Inside a robot's shoulder, two bundles of leads need an anchor so that the turning joint below never pulls at their plugs. Please draw the piece that carries their clips; 200 a year.

It stands on a flat floor, on one M4 thread at 38.5 mm from the joint's axis. Two rubber-lined clips, for bundles of 14 and 10 mm, share a single M4 screw. Its axis is 57 mm above the floor and points at the joint's axis. Their tabs, each 1.6 mm thick, are stacked against a face 7 mm inward of the floor screw, on the side of that screw. One loop hangs to the left and one to the right; each begins 5 mm to the side of the screw's axis and reaches inward past that face.

On the floor, screw heads 8.5 mm wide stand 15 mm to either side of your thread. Count on a pull of 20 N at the clips. The inside is dry, and there is no room to hold a nut.

A strip bent once to an L does this job: a foot for the floor screw and an upright for the clips. It is laser cut from S235, bent and zinc plated.

The thickness is 3.04 mm for two reasons. It gives the M4 thread about four turns, so the clip screw needs no nut. It also carries the pull: 20 N at 57 mm on a 9.5 × 3.04 mm section is about 78 MPa, and at most 150 across the foot's 4.5 mm hole, against a yield of 235.

At 9.5 mm wide the strip passes easily between the neighbouring screw heads. It is also narrow enough for the two clip loops to lie beside its edges, which keep them from turning on their common screw.

The inner bend radius equals the thickness. The bend starts 3.96 mm from the floor screw, just outside its 3.5 mm head radius. The upright ends 5 mm above the clip screw. Both holes are drilled after bending, so their distance holds.

The model, in OpenSCAD:

```openscad
// Shoulder harness bracket. Bent with an inner radius of one thickness, and drilled after.

$fn = 96;
eps = 0.6;

clear_4 = 4.5;
tap_4 = 4;

// A bent strip that carries P-clips. Its foot's screw is at the origin; the upright
// stands `reach` along x from it, and is tapped `high` above it.
thick = 3.04;
reach = 7;
high = 57;

bracket_wide = 9.5;
bracket_end = 5;

top = high + bracket_end;

function arc(centre, r, from, to, steps = 24) =
    [for (i = [0:steps])
        let (a = from + (to - from) * i / steps)
        centre + r * [cos(a), sin(a)]];

module section() {
    bend = [reach - thick, 2 * thick];
    polygon(concat(
        [[-bracket_end, 0]],
        arc(bend, 2 * thick, -90, 0),
        [[reach + thick, top], [reach, top]],
        arc(bend, thick, 0, -90),
        [[-bracket_end, thick]]
    ));
}

module bracket() {
    difference() {
        rotate([90, 0, 0])
            linear_extrude(height = bracket_wide, center = true)
                section();

        translate([0, 0, -eps])
            cylinder(d = clear_4, h = thick + 2 * eps);

        translate([reach - eps, 0, high])
            rotate([0, 90, 0])
                cylinder(d = tap_4, h = thick + 2 * eps);
    }
}

bracket();
```
